Each of a combat robot's two walking units ends in a block that holds the camshaft's outer bearing; four are needed a year. From the shaft's axis and the block's inner face, with x along the robot, the bearing is 4 x 11 x 4 mm with a 12.5 x 1 mm flange whose inner side lies 0.7 mm in front of the face. Four 2 mm cross pins sit at (±18.2, ±13), and a 3 mm guide pin at (14, 0) enters 2.5 mm and must be shut in. The window is 41.4 x 32 mm; within 8 mm above and below the axis it widens to 45.8 mm, and there frames clamp the block. At x = 4, an upright roller of 15 mm diameter has its axis 11.2 mm outside the face, and an 18 mm flange with its seat starts 12.5 mm above the shaft. The left unit is the right one turned over. A landing may put an estimated 890 N on the shaft.

The block is 4 mm acetal, milled: light, tough, and able to hold pins and bearing by a press fit. If the whole landing load reached it, the seat would see 890 / (11 × 3) = 27 MPa, under acetal's yield of some 65 MPa, though repeated landings are to be tested.

The bearing seat is 10.95 mm. A 13 mm counterbore, 0.3 mm deep, stops the flange, so landings and end thrust can't push the bearing outward. The cross-pin holes are 1.95 mm and go through. The guide pin's seat is 2.95 mm and blind, 2.7 mm deep.

The body is 41 x 31 mm. Ears 2.2 mm long and 16 mm high at both ends are clamped by the frames, with round reliefs in their corners for the cutter.

A groove 8 mm wide and 0.7 mm deep lets the roller pass with 0.4 mm to spare. The flange needs a round notch, which is cut in both edges so that one block serves left and right.

CAD program (CadQuery, mm):

```python
"""Outer block."""

import cadquery as cq

Z_BOTTOM = 3  # ground clearance; 2.4 where one foot hands over to the next
BODY_H = 32
PLATE_T = 1.5
Z_TOP = Z_BOTTOM + BODY_H
Z_DECK = Z_TOP - PLATE_T
GAP = 0.2  # round printed and inlaid pieces
PIN_SEAT_D = 1.95  # for a 2 mm pin, pressed into acetal
MOUNT_CIRCLE_R = 80
FLANGE_D = 18
SEAT_T = 2
Z_SEAT = Z_DECK - SEAT_T
DRIVE_X, DRIVE_Y, DRIVE_Z = 46.8, -4, Z_BOTTOM + BODY_H / 2
BLOCK_L, BLOCK_H, BLOCK_T = 41, 31, 4
EAR_L, EAR_H, EAR_RELIEF_R = 2.2, 16, 1.1
FEET = 4
FOOT_PITCH = 4.5
GUIDE_AT = 14
GUIDE_SEAT_D = 2.95
GUIDE_SEAT_DEEP = 2.7
COMB_T = 2
DRIVE_W = 2 * BLOCK_T + FEET * FOOT_PITCH
FOOT_PLANES = [BLOCK_T + (FOOT_PITCH - COMB_T) / 2 + k * FOOT_PITCH for k in range(FEET)]
CROSS_PINS = [(x, y) for x in (18.2, -18.2) for y in (13, -13)]
SHIM = (8, 4, 0.3)  # DIN 988, at both ends of the eccentrics
SHIMS_AT = (FOOT_PLANES[0] - FOOT_PITCH / 2 - SHIM[2], FOOT_PLANES[-1] + FOOT_PITCH / 2)
END_BEARING_AT = SHIMS_AT[1] + SHIM[2]
END_FLANGE_T = 1
RELIEF_W = 8
RELIEF_DEEP = 0.7
BEARING_SEAT_D = 10.95
FLANGE_SEAT_D = 13


def block_outline():
    x, y, ear, r = BLOCK_L / 2, BLOCK_H / 2, EAR_H / 2, EAR_RELIEF_R
    return (
        cq.Workplane("XY")
        .moveTo(-x, -y)
        .lineTo(x, -y)
        .lineTo(x, -ear - 2 * r)
        .threePointArc((x - r, -ear - r), (x, -ear))
        .lineTo(x + EAR_L, -ear)
        .lineTo(x + EAR_L, ear)
        .lineTo(x, ear)
        .threePointArc((x - r, ear + r), (x, ear + 2 * r))
        .lineTo(x, y)
        .lineTo(-x, y)
        .lineTo(-x, ear + 2 * r)
        .threePointArc((-x + r, ear + r), (-x, ear))
        .lineTo(-x - EAR_L, ear)
        .lineTo(-x - EAR_L, -ear)
        .lineTo(-x, -ear)
        .threePointArc((-x + r, -ear - r), (-x, -ear - 2 * r))
        .close()
    )


NOTCH_R, NOTCH_Y = FLANGE_D / 2 + GAP, Z_SEAT - GAP - DRIVE_Z
NOTCH_AT = (-DRIVE_Y, MOUNT_CIRCLE_R - DRIVE_X - DRIVE_W + BLOCK_T)  # the side mount's axis, in the outer block's x and z
FLANGE_SEAT_DEEP = END_BEARING_AT + END_FLANGE_T - DRIVE_W + BLOCK_T

block = (
    block_outline()
    .extrude(BLOCK_T)
    .pushPoints([(0, 0)])
    .circle(BEARING_SEAT_D / 2)
    .cutBlind(BLOCK_T)
    .pushPoints([(0, 0)])
    .circle(FLANGE_SEAT_D / 2)
    .cutBlind(FLANGE_SEAT_DEEP)
    .pushPoints(CROSS_PINS)
    .circle(PIN_SEAT_D / 2)
    .cutBlind(BLOCK_T)
    .pushPoints([(GUIDE_AT, 0)])
    .circle(GUIDE_SEAT_D / 2)
    .cutBlind(GUIDE_SEAT_DEEP)
)

for offset in (NOTCH_Y, -BLOCK_H / 2):  # notched on both edges, to serve either side
    notch = (
        cq.Workplane("XZ")
        .workplane(offset=offset)
        .moveTo(*NOTCH_AT)
        .circle(NOTCH_R)
        .extrude(BLOCK_H / 2 - NOTCH_Y)
    )
    block = block.cut(notch)

relief = (  # passes the side roller
    cq.Workplane("XY")
    .box(RELIEF_W, BLOCK_H, RELIEF_DEEP, centered=(True, True, False))
    .translate((NOTCH_AT[0], 0, BLOCK_T - RELIEF_DEEP))
)
block = block.cut(relief)

result = block
```
